It closes a toy's gearbox and carries the motor. Datum: the gearbox's rim, level 0, on the output shaft's axis; mm.

- Gear chamber: arcs of radius 21 at (0, 0) and 15.6 at (0, 27), joined by tangents, at its floor, −8.1; 1° of draft makes it 0.14 wider all round at the rim. Screws 2 × 6 at (±19.6, 23) and (0, −23.8).
- Output shaft: 2.0 across, top at +5.4, needs its upper bearing here; 5 N sideways, 140 rpm. Its gear's hub, 5 across, reaches +2.3.
- Idler pin at (0, 21.9): 2.0 across, top at +3.2, to be steadied. Its gear ends at −0.75, with 0.15 free below it, and needs a stop.
- Motor upright at (0, 37.9): can 20.1 across, 15.1 over flats, 25 long; front boss 6.15 × 1.7; shaft 9.4 long. The shaft's last 4 mm must span −6.85 to −4.35.
- A strap over the motor seats at +20.8, on screws 2 × 6 at (±15, 37.9).
- 100,000 a year.

Three axes meet in this piece, so one moulding sets all their distances. Acetal lets the shaft run straight in it, without a bush.

The plate is 1.8 mm thick, which puts the motor's front at +1.8 and its shaft's end at −7.6, across the idler's teeth. A lip 1 mm deep centres the lid in the chamber. The motor's boss sits in a 6.25 mm hole, 16 mm from the idler pin's socket, and that fixes the first mesh. A sleeve 10 mm high holds the can by its flats against turning. Two ribs tie it forward.

Over the output gear's hub rises a hood with a 2.1 mm bearing, 2.5 mm long. With lead-ins off, 1.9 mm of it bears, so 5 N presses with 5 / (2 × 1.9) = 1.3 MPa. A pad at −0.6 leaves 0.15 mm above the idler gear. It has as much below, so its play is 0.3 mm in all.

Two posts, ribbed to the sleeve, carry the strap. They are cored from below to keep their walls even.

CAD program (FreeCAD, mm):

```python
"""Gearbox lid. Z counts from the floor under the toy: the gearbox's rim, level 0 in the brief, is at LID_Z, 36.6."""

import math
import FreeCAD as App
import Part
from FreeCAD import Vector

DRAFT, RIB_DRAFT, BORE_DRAFT = 1.0, 0.6, 0.6
THIN_WALL = 1.4
RIB = 1.0
LEAD_IN = 0.3
INNER_PILOT = 1.6
INNER_CLEAR = 2.4
INNER_BOSS = 4.0
PILOT_DEPTH = 6.5
MOTOR_PINION, FIRST_WHEEL = (8, 0.5, 0.4), (56, 0.5, -0.4)  # teeth, module, shift
SECOND_PINION, OUTPUT_WHEEL = (9, 0.6, 0.45), (64, 0.6, -0.45)
IDLER_Y = SECOND_PINION[1] * (SECOND_PINION[0] + OUTPUT_WHEEL[0]) / 2
MOTOR_Y = IDLER_Y + MOTOR_PINION[1] * (MOTOR_PINION[0] + FIRST_WHEEL[0]) / 2
SHAFT_D = 2.0
CLOSE_RUN = 0.1
GEAR_WEB = 1.4
GEAR_PAD = 0.2
OUTPUT_L = 5.0
CAGE_TOP_Z = 26
ROLLER_POCKET = (7.2, 16.4, 15.2)
CHEEK = 2.4
PIN_L = ROLLER_POCKET[0] + 2 * CHEEK + 0.2
PIN_HEAD_H = 0.9
BUMP_GAP = 0.7  # between the wheels' cage and the gearbox's base above it
BASE_Z = CAGE_TOP_Z + BUMP_GAP
LID_Z = 36.6
LID_T = 1.8
LID_LIP = 1.0
THRUST_PAD = 0.6
MOTOR_Z = LID_Z + LID_T
CHAMBER_R, LOBE_R, LOBE_Y = 21, 15.6, 27
LID_SCREWS = [(-19.6, 23), (19.6, 23), (0, -23.8)]
EAR_D = 8
STIFF_RIB = 1.2
LID_RIB_X = 10.8
LID_RIB_H = 7
IDLER_PIN_Z = BASE_Z + PIN_HEAD_H
OUTPUT_GEAR_Z = LID_Z - LID_LIP - 0.1 - GEAR_WEB - GEAR_PAD
HOOD_BORE, HOOD_Z, TOP_BEARING_L = 6.4, OUTPUT_GEAR_Z + OUTPUT_L + 0.6, 2.5
SHAFT_TOP_Z = HOOD_Z + TOP_BEARING_L
CAN_D = 20.1
CAN_FLATS = 15.1
CAN_L = 25
MOTOR_FRONT = (6.15, 1.7)
SLEEVE_H = 10
STRAP_X = 15
STRAP_DROP = 6
STRAP_SCREWS = [(-STRAP_X, MOTOR_Y), (STRAP_X, MOTOR_Y)]
STRAP_Z = MOTOR_Z + CAN_L - STRAP_DROP


def slope(degrees):
    return math.tan(math.radians(degrees))


def post(places, d, tip, root, draft=RIB_DRAFT):
    """Round bosses or cored holes along Z, d across at the tip and widening to the root."""
    length = abs(tip - root)
    wide = d / 2 + length * slope(draft)
    shapes = []
    for x, y in places:
        base = Vector(x, y, min(tip, root))
        if draft:
            low, high = (wide, d / 2) if tip > root else (d / 2, wide)
            shapes.append(Part.makeCone(low, high, length, base))
        else:
            shapes.append(Part.makeCylinder(d / 2, length, base))
    return shapes


def hole(places, d, start, end):
    return post(places, d, end, start, 0)


def lead_in(places, d, z, side):
    """Chamfers the mouths, at height z, of holes that open upward (1) or downward (-1)."""
    return post(places, d - 0.1, z - side * (LEAD_IN + 0.05), z, 45)


def pilot(places, d, mouth, floor):
    """Cored holes for tapping screws, d across where the thread grips."""
    return post(places, d - 2 * (abs(floor - mouth) - 3) * slope(BORE_DRAFT), floor, mouth, BORE_DRAFT)


def block(x, y, size, tip, root, draft=RIB_DRAFT, turn=0):
    """A rib or pocket along Z, of that size at the tip and widening to the root."""
    wires = []
    for z, more in ((tip, 0), (root, abs(tip - root) * slope(draft))):
        a, b = size[0] / 2 + more, size[1] / 2 + more
        wire = Part.makePolygon([Vector(-a, -b), Vector(a, -b), Vector(a, b), Vector(-a, b), Vector(-a, -b)])
        wire.Placement = App.Placement(Vector(x, y, z), App.Rotation(Vector(0, 0, 1), turn))
        wires.append(wire)
    return Part.makeLoft(wires, True, True)


def rib(start, end, tip, root, thick=RIB):
    run = Vector(*end) - Vector(*start)
    middle = (Vector(*start) + Vector(*end)) * 0.5
    return block(middle.x, middle.y, (run.Length, thick), tip, root, turn=math.degrees(math.atan2(run.y, run.x)))


def outline(arcs, more, z):
    """Arcs of (x, y, radius, start angle, end angle) and their tangents, wider by more. An inner corner has radius 0."""
    def point(arc, angle):
        x, y, radius = arc[:3]
        a = math.radians(angle)
        return Vector(x + (radius + more) * math.cos(a), y + (radius + more) * math.sin(a), z)

    edges = []
    for arc, following in zip(arcs, arcs[1:] + arcs[:1]):
        start, end = arc[3:]
        last, onward = point(arc, end), point(following, following[3])
        edges.append(Part.Arc(point(arc, start), point(arc, (start + end) / 2), last).toShape())
        if (onward - last).Length > 1e-5:
            edges.append(Part.LineSegment(last, onward).toShape())
    return Part.Wire(edges)


LEAN = math.degrees(math.asin((CHAMBER_R - LOBE_R) / LOBE_Y))


def chamber_outline(more, z):
    """Two arcs and their tangents, round the gears."""
    return outline([(0, 0, CHAMBER_R, -180 - LEAN, LEAN), (0, LOBE_Y, LOBE_R, LEAN, 180 - LEAN)], more, z)


def chamber(more, tip, root):
    """The chamber's outline, wider by more at the tip and widening to the root."""
    return Part.makeLoft([chamber_outline(more, tip), chamber_outline(more + abs(tip - root) * slope(DRAFT), root)], True, True)


def plate():
    """The lid's plate: the chamber with its wall, the motor's seat and an ear round each screw."""
    wall, lobe, ear = CHAMBER_R + THIN_WALL, LOBE_R + THIN_WALL, EAR_D / 2
    screw_x, screw_y = LID_SCREWS[1]
    front_y = LID_SCREWS[2][1]
    seat_x, seat_y, seat_r = (CAN_D + 3.4) / 2, (CAN_FLATS + 3.4) / 2, 4

    def wall_x(y):
        return (wall - y * math.sin(math.radians(LEAN))) / math.cos(math.radians(LEAN))

    # where the front ear meets the chamber's wall
    front = -math.degrees(math.acos(ear / wall))
    # where the strap's ear meets the lobe
    away = math.hypot(STRAP_X, MOTOR_Y - LOBE_Y)
    meet = math.atan2(MOTOR_Y - LOBE_Y, STRAP_X) - math.acos((away**2 + lobe**2 - ear**2) / (2 * away * lobe))
    meet_x, meet_y = lobe * math.cos(meet), LOBE_Y + lobe * math.sin(meet)
    on_lobe = math.degrees(meet)
    on_ear = math.degrees(math.atan2(meet_y - MOTOR_Y, meet_x - STRAP_X))

    right = [
        (ear, -math.sqrt(wall**2 - ear**2), 0, 0, front),
        (0, 0, wall, front, LEAN),
        (wall_x(screw_y - ear), screw_y - ear, 0, LEAN, -90),
        (screw_x, screw_y, ear, -90, 90),
        (wall_x(screw_y + ear), screw_y + ear, 0, 90, LEAN),
        (0, LOBE_Y, lobe, LEAN, on_lobe),
        (meet_x, meet_y, 0, on_lobe, on_ear),
        (STRAP_X, MOTOR_Y, ear, on_ear, 90),
        (seat_x, MOTOR_Y + ear, 0, 90, 0),
        (seat_x - seat_r, MOTOR_Y + seat_y - seat_r, seat_r, 0, 90),
    ]
    left = [(-x, y, r, 180 - end, 180 - start) for x, y, r, start, end in reversed(right)]
    arcs = [(0, front_y, ear, -180, 0)] + right + left
    # 0.001 gives the inner corners a trace of radius to widen from
    return Part.makeLoft([outline(arcs, -0.001, LID_Z), outline(arcs, -LID_T * slope(DRAFT), MOTOR_Z)], True, True)


def can_outline(more, z):
    r, y = CAN_D / 2 + more, CAN_FLATS / 2 + more
    x = math.sqrt(r**2 - y**2)
    a, b = Vector(x, MOTOR_Y - y, z), Vector(x, MOTOR_Y + y, z)
    c, d = Vector(-x, MOTOR_Y + y, z), Vector(-x, MOTOR_Y - y, z)
    return Part.Wire([
        Part.Arc(a, Vector(r, MOTOR_Y, z), b).toShape(),
        Part.LineSegment(b, c).toShape(),
        Part.Arc(c, Vector(-r, MOTOR_Y, z), d).toShape(),
        Part.LineSegment(d, a).toShape(),
    ])


top, lean = MOTOR_Z + SLEEVE_H, SLEEVE_H * slope(0.6)
lid = plate()
# a lip that centres it in the chamber
lid = lid.fuse(chamber(0.07, LID_Z - LID_LIP, LID_Z)).removeSplitter()
lid = lid.cut(chamber(-0.9, LID_Z, LID_Z - LID_LIP))
# the motor's sleeve, tied forward past the screws by two ribs
for x in (-LID_RIB_X, LID_RIB_X):
    lid = lid.fuse(rib((x, 5), (x, MOTOR_Y), MOTOR_Z + LID_RIB_H, MOTOR_Z, STIFF_RIB))
lid = lid.fuse(Part.makeLoft([can_outline(1.3, MOTOR_Z), can_outline(1.3 - lean, top)], True)).removeSplitter()
lid = lid.cut(Part.makeLoft([can_outline(0.1, MOTOR_Z), can_outline(0.1 + lean, top)], True))
lid = lid.cut(Part.makeLoft([can_outline(0.1, top - 0.5), can_outline(0.5, top)], True))
lid = lid.fuse(post(STRAP_SCREWS, INNER_BOSS, STRAP_Z, MOTOR_Z)).removeSplitter()
for way in (-1, 1):
    lid = lid.fuse(rib((way * (CAN_D / 2 + 0.8), MOTOR_Y), (way * STRAP_X, MOTOR_Y), top - 1, MOTOR_Z)).removeSplitter()
# a hood over the output gear's hub, with the output shaft's upper bearing
shaft = [(0, 0)]
lid = lid.fuse(post(shaft, HOOD_BORE + 2 * THIN_WALL, HOOD_Z + THIN_WALL, MOTOR_Z, DRAFT)).removeSplitter()
lid = lid.cut(post(shaft, HOOD_BORE, HOOD_Z, LID_Z, DRAFT))
lid = lid.fuse(post(shaft, 4.4, SHAFT_TOP_Z, HOOD_Z + THIN_WALL, DRAFT)).removeSplitter()
lid = lid.cut(hole(shaft, SHAFT_D + CLOSE_RUN, HOOD_Z, SHAFT_TOP_Z))
lid = lid.cut(lead_in(shaft, SHAFT_D + CLOSE_RUN, HOOD_Z, -1))
lid = lid.cut(lead_in(shaft, SHAFT_D + CLOSE_RUN, SHAFT_TOP_Z, 1))
# the idler pin's socket, with a thrust pad
idler, pad_z, pin_top = [(0, IDLER_Y)], LID_Z - THRUST_PAD, IDLER_PIN_Z + PIN_L + 0.3
lid = lid.fuse(post(idler, 4.2, pin_top + 1, MOTOR_Z, DRAFT)).removeSplitter()
lid = lid.fuse(post(idler, 4.2, pad_z, LID_Z, 10)).removeSplitter()
lid = lid.cut(hole(idler, SHAFT_D + CLOSE_RUN, pad_z, pin_top))
lid = lid.cut(lead_in(idler, SHAFT_D + CLOSE_RUN, pad_z, -1))
lid = lid.cut(hole([(0, MOTOR_Y)], MOTOR_FRONT[0] + 0.1, LID_Z, MOTOR_Z))
lid = lid.cut(lead_in([(0, MOTOR_Y)], MOTOR_FRONT[0] + 0.1, MOTOR_Z, 1))
lid = lid.cut(hole(LID_SCREWS, INNER_CLEAR, LID_Z, MOTOR_Z))
lid = lid.cut(pilot(STRAP_SCREWS, INNER_PILOT, STRAP_Z, STRAP_Z - PILOT_DEPTH))
lid = lid.cut(lead_in(STRAP_SCREWS, INNER_PILOT, STRAP_Z, 1))
lid = lid.cut(post(STRAP_SCREWS, 2, STRAP_Z - PILOT_DEPTH - 3, LID_Z, BORE_DRAFT))

result = lid.removeSplitter()
Part.show(result)
```
